Our warehouse truck carries a safety laser scanner at each front corner, and each needs a small roof against knocks from above. That makes 400 roofs a year.

Measure from the scanner's upright axis. A steel bracket behind it ends in a level flange, 106 mm wide, flat from 64 to 84 mm behind the axis, with two M4 threads 74 mm behind it and 30 mm to either side. The scanner's top is 88 mm across and lies 6 mm below the flange's upper face. Forward of the axis the bumper's edge is 87 mm away, and the roof has to stay inside it. Somebody will lean a hand on the front edge: allow 200 N, and the roof must not touch the scanner. It's at shin height, so no sharp corners.

The roof is a cantilever held only at its back, because posts at the front would stand in the scanner's view. It is cut from 4 mm S235 sheet and needs no bending.

It is 106 mm wide, like the flange, and reaches from 84 mm behind the axis to 53 mm in front. That overhangs the 88 mm scanner by 9 mm and stays 34 mm inside the bumper's edge. The front is practically a half circle and the rear corners have 12 mm radii, so nothing sharp is left at shin height.

With 200 N at the front edge, 117 mm from the flange's flat, the stress is 200 × 117 / (106 × 4² / 6) = 83 MPa. The sheet itself bends 0.9 mm, which leaves most of the 6 mm gap for the bracket's own give. Two 4.5 mm holes take the M4 screws.

The part in build123d (millimetres):

```python
"""Scanner roof."""

import math
from build123d import *

def both_halves(half):
    """The corners of a symmetric outline from those of its right half."""
    return half + [(-corner[0], *corner[1:]) for corner in half[::-1]]


def grid(us, vs):
    return [(u, v) for u in us for v in vs]


CLEAR = {3: 3.4, 4: 4.5, 5: 5.5, 6: 6.6, 8: 9, 10: 11, 12: 13.5, 16: 17.5, 20: 22}
SCANNER_BASE = (80, 50)
GUARD_T = 4
GUARD_W = 106
GUARD_BACK = SCANNER_BASE[0] / 2 + 16
GUARD_END, ROOF_SCREWS = GUARD_BACK + 28, grid((-30, 30), (GUARD_BACK + 18,))


def outline(corners):
    """A face from corners (u, v), or (u, v, radius) where the corner is round."""
    with BuildSketch(mode=Mode.PRIVATE) as sketch:
        Polygon(*[corner[:2] for corner in corners], align=None)
        for u, v, radius in (corner for corner in corners if len(corner) == 3):
            fillet(sketch.vertices().sort_by_distance((u, v, 0))[0], radius)
    return sketch.sketch


def at_z(z):
    return Plane.XY.offset(z)


def slab(plane, corners, thickness, mode=Mode.ADD):
    """An outline extruded along the plane's normal, or against it if the thickness is negative."""
    extrude(outline(corners).moved(plane.location), amount=abs(thickness), dir=plane.z_dir * math.copysign(1, thickness), mode=mode)


def bosses(plane, spots, diameter, height, mode=Mode.ADD):
    """Cylinders that stand on the plane, or hang under it if the height is negative."""
    foot = plane.offset(min(height, 0))
    add([Solid.make_cylinder(diameter / 2, abs(height), Plane(foot.from_local_coords(spot), foot.x_dir, foot.z_dir)) for spot in spots], mode=mode)


def holes(plane, spots, diameter, depth):
    """Holes sunk into the face that lies in the plane; a negative depth sinks them along its normal."""
    bosses(plane, spots, diameter, -depth, Mode.SUBTRACT)


with BuildPart() as roof:
    slab(Plane.XY, both_halves([(GUARD_W / 2, -GUARD_W / 2, GUARD_W / 2 - 0.5), (GUARD_W / 2, GUARD_END, 12)]), GUARD_T)
    holes(at_z(GUARD_T), ROOF_SCREWS, CLEAR[4], GUARD_T)

result = roof.part
```
